This yoke joins a steering universal joint to the pinion shaft. Datum: joint centre, x along the shaft, y along the bearing axis.

- Shaft: 13.6 mm across flats in y, z −9 to +9 mm, round nose at −z, end at x 34.5. It enters from +z. A notch across its back, at +z, lets the bolt pass 1.5 mm deep.
- M8 bolt along y at x 44.5, z 11.5, pulling 15.6 kN. A 17 mm flange bears outside one side; a nut with a 10.85 by 4 mm pilot sits outside the other.
- Two needle cups on y, 16.04 mm diameter, needles 13.2 to 18 mm out, rounded rim at 19.5, dome at 20.2. They must not creep outward.
- A cross 38.4 mm long between opposite crowns goes into the pressed and bored yoke. The cups follow from outside, and any staking comes last.
- The opposite yoke has a 28 mm opening round these ears; its own ears sweep a 23.3 mm radius about y.
- Each cup pushes 1.96 kN sideways without yielding, three times that without fracture.
- 50,000 a year.

The shaft wants a narrow U and the cross wants wide ears, so one 6 mm S355 plate in cold-forming quality is pressed to do both. The cheeks are 25.75 mm over their outsides and step out in two arcs to 41 mm at the ears.

- **Shaft seat:** the gap is restruck to 13.75 mm, so the bolt closes it by 0.15 mm. The round back puts the shaft's axis on the joint's.
- **Bearings:** the 16 mm bores are reamed in line and hold the cups 0.04 mm tight. The ears start 14.5 mm out, which backs up to 3.5 mm of the needles. Four stakes per ear reach 1 mm over the cup's rim.
- **Swing:** the back stays beyond x 27, clear of the 23.3 mm sweep. The ears are 23 mm wide in the 28 mm opening.
- **Assembly:** the ear tips are bevelled 20° inside, so that the cross can tilt in.
- **Bolt:** a 9 mm hole clears it, and an 11 mm hole takes the nut's pilot.

The thin metal round the bores needs a torque test.

CAD program (CadQuery, mm):

```python
"""Clamp yoke."""

import math
import cadquery as cq

PLATE, EDGE_R = 6, 0.5
EAR_OUT, BORE_D, BORE_LEAD = 20.5, 16, 0.3
BEVEL_X, BEVEL_ANGLE = 4, 20  # the tip of each ear is coined thinner on its inside, so that the cross swings in
STAKE_ARC, STAKE_REACH, STAKE_DEPTH = 12, 1, 0.8
BOLT_CLEAR = 9
RUN_OUT, FORM_TOP = 4, 30  # the pressed forms reach past the trimmed edges
PINION_AF, PINION_PLAY = 13.6, 0.15
CHEEK_OUT = (PINION_AF + PINION_PLAY) / 2 + PLATE
CHEEK_TOP, SEAT_SINK, CLAMP_END = 24.5, 2.2, 56.5
JOG_X, JOG_HOLLOW, JOG_CROWN, BACK_X = 30, 4, 11, 30.5
EAR_R, EAR_X = 11.5, 1
CLAMP_BOLT_X, CLAMP_BOLT_Z = 44.5, 11.5
CLAMP_OUTLINE = [  # x, z, corner radius
    (21, EAR_R, 10), (28, 14.5, 4), (29.5, 19.5, 3), (38, CHEEK_TOP, 3), (54, CHEEK_TOP, 2), (CLAMP_END, 19, 3),
    (CLAMP_END, -18, 1), (BACK_X, -18, 1), (BACK_X, -9.5, 5), (23, -9.5, 8)]
ARM_R = 11
CUP_MOUTH = 11.7
CUP_HEIGHT = 7.8
CUP_PRESS = 0.04
CUP_CORNER = 1.3
CUP_D = BORE_D + CUP_PRESS
SPIGOT_D = 11


def trough(rows, end):
    """A solid U through rows of (x, radius, centre), run out straight past the ears, and on to end."""
    sections = [
        cq.Workplane("YZ", origin=(x, 0, 0))
        .moveTo(radius, centre)
        .lineTo(radius, FORM_TOP)
        .lineTo(-radius, FORM_TOP)
        .lineTo(-radius, centre)
        .threePointArc((0, centre - radius), (radius, centre))
        .close()
        for x, radius, centre in rows
    ]
    form = cq.Workplane(obj=cq.Solid.makeLoft([section.val() for section in sections]))
    form = form.union(sections[0].extrude(-(rows[0][0] + ARM_R + RUN_OUT)))
    return form.union(sections[-1].extrude(end - rows[-1][0]))


def outline(corners, ear_r, ear_x=0):
    """A yoke seen from the side, from its round-ended ear through the corners to the underside, as a block across both ears."""
    points = [(ear_x, ear_r), *[c[:2] for c in corners], (ear_x, -ear_r)]
    side = (
        cq.Workplane("XZ", origin=(0, EAR_OUT + 1, 0))
        .moveTo(ear_x, -ear_r)
        .threePointArc((ear_x - ear_r, 0), (ear_x, ear_r))
    )
    for before, (x, z, radius), after in zip(points, corners, points[2:]):
        corner = cq.Vector(x, z)
        back = (cq.Vector(*before) - corner).normalized()
        ahead = (cq.Vector(*after) - corner).normalized()
        half = back.getAngle(ahead) / 2
        start = corner + back * (radius / math.tan(half))
        middle = corner + (back + ahead).normalized() * (radius / math.sin(half) - radius)
        end = corner + ahead * (radius / math.tan(half))
        side = side.lineTo(start.x, start.y).threePointArc((middle.x, middle.y), (end.x, end.y))
    return side.close().extrude(2 * (EAR_OUT + 1))


def tip_bevels():
    """The wedge that is pressed in between the tips of a yoke's ears."""
    inside, length = EAR_OUT - PLATE, ARM_R + RUN_OUT - BEVEL_X
    spread = inside + length * math.tan(math.radians(BEVEL_ANGLE))
    return (
        cq.Workplane("XY", origin=(0, 0, FORM_TOP))
        .polyline([(-BEVEL_X, -inside), (-BEVEL_X, inside), (-BEVEL_X - length, spread), (-BEVEL_X - length, -spread)])
        .close()
        .extrude(-FORM_TOP - EAR_R - 0.2)
    )


def bored(pressing):
    """The ears with their tips bevelled, and both cup bores in line, each with a lead-in."""
    yoke = pressing.cut(tip_bevels())
    for ear in (cq.Workplane("XZ", origin=(0, -EAR_OUT, 0)), cq.Workplane("ZX", origin=(0, EAR_OUT, 0))):
        yoke = (
            yoke.copyWorkplane(ear)
            .pushPoints([(0, 0)])
            .cskHole(BORE_D, BORE_D + 2 * BORE_LEAD, 90, depth=EAR_OUT)
        )
    return yoke


def clamp_form(inset):
    """The clamp yoke's skin, inset into the plate: a U whose cheeks step out to the ears in two arcs."""
    steepest = math.acos(1 - (EAR_OUT - CHEEK_OUT) / (JOG_HOLLOW + JOG_CROWN))
    crest = JOG_X - (JOG_HOLLOW + JOG_CROWN) * math.sin(steepest)
    rows = []
    for k in range(-8, 9):
        angle = steepest * (1 - abs(k) / 8)
        sin, cos = math.sin(angle), math.cos(angle)
        if k < 0:
            x, half = crest + JOG_CROWN * sin, EAR_OUT - JOG_CROWN * (1 - cos)
        else:
            x, half = JOG_X - JOG_HOLLOW * sin, CHEEK_OUT + JOG_HOLLOW * (1 - cos)
        rows.append((x - inset * sin, half - inset * cos, -SEAT_SINK - 1.3 * (half - CHEEK_OUT)))
    return trough(rows, CLAMP_END + RUN_OUT)


def clamp_pressing():
    """The clamp yoke before it is staked."""
    block = outline(CLAMP_OUTLINE, EAR_R, EAR_X)
    trim = block.shells().val()

    def trimmed(edge):
        """Whether an edge runs along the trimmed rim of the plate."""
        return cq.Vertex.makeVertex(*edge.positionAt(0.5).toTuple()).distance(trim) < 0.01

    yoke = clamp_form(0).cut(clamp_form(PLATE)).intersect(block)
    yoke = yoke.edges("not |Y").filter(trimmed).fillet(EDGE_R)
    bolt = (
        cq.Workplane("XZ", origin=(0, EAR_OUT, 0))
        .moveTo(CLAMP_BOLT_X, CLAMP_BOLT_Z)
        .circle(BOLT_CLEAR / 2)
        .extrude(2 * EAR_OUT)
    )
    spigot = cq.Workplane("XZ").moveTo(CLAMP_BOLT_X, CLAMP_BOLT_Z).circle(SPIGOT_D / 2).extrude(EAR_OUT)
    return bored(yoke.cut(bolt).cut(spigot))


def staked(tool):
    """A staking tool's shape at its four places around each of the two bores."""
    return [
        tool.rotate((0, 0, 0), (0, 0, 1), angle - STAKE_ARC / 2).rotate((0, 0, 0), (1, 0, 0), ear)
        for ear in (90, -90)
        for angle in range(45, 360, 90)
    ]


yoke = clamp_pressing()

bore, floor = BORE_D / 2, EAR_OUT - STAKE_DEPTH
dent = (
    cq.Workplane("XZ")
    .polyline([(bore - 0.5, floor), (bore + 0.5, floor), (bore + 1.5, EAR_OUT + 0.5), (bore - 0.5, EAR_OUT + 0.5)])
    .close()
    .revolve(STAKE_ARC, (0, 0, 0), (0, 1, 0))
)
lug_profile = (
    cq.Sketch()
    .push([(bore - STAKE_REACH + (STAKE_REACH + 0.3) / 2, floor - CUP_CORNER / 2)])
    .rect(STAKE_REACH + 0.3, CUP_CORNER)
    .reset()
    .push([(CUP_D / 2 - CUP_CORNER, CUP_MOUTH + CUP_HEIGHT - CUP_CORNER)])
    .circle(CUP_CORNER, mode="s")
    .reset()
)
lug = cq.Workplane("XZ").placeSketch(lug_profile).revolve(STAKE_ARC, (0, 0, 0), (0, 1, 0))

for tool in staked(dent):
    yoke = yoke.cut(tool)
for tool in staked(lug):
    yoke = yoke.union(tool)

result = yoke
```
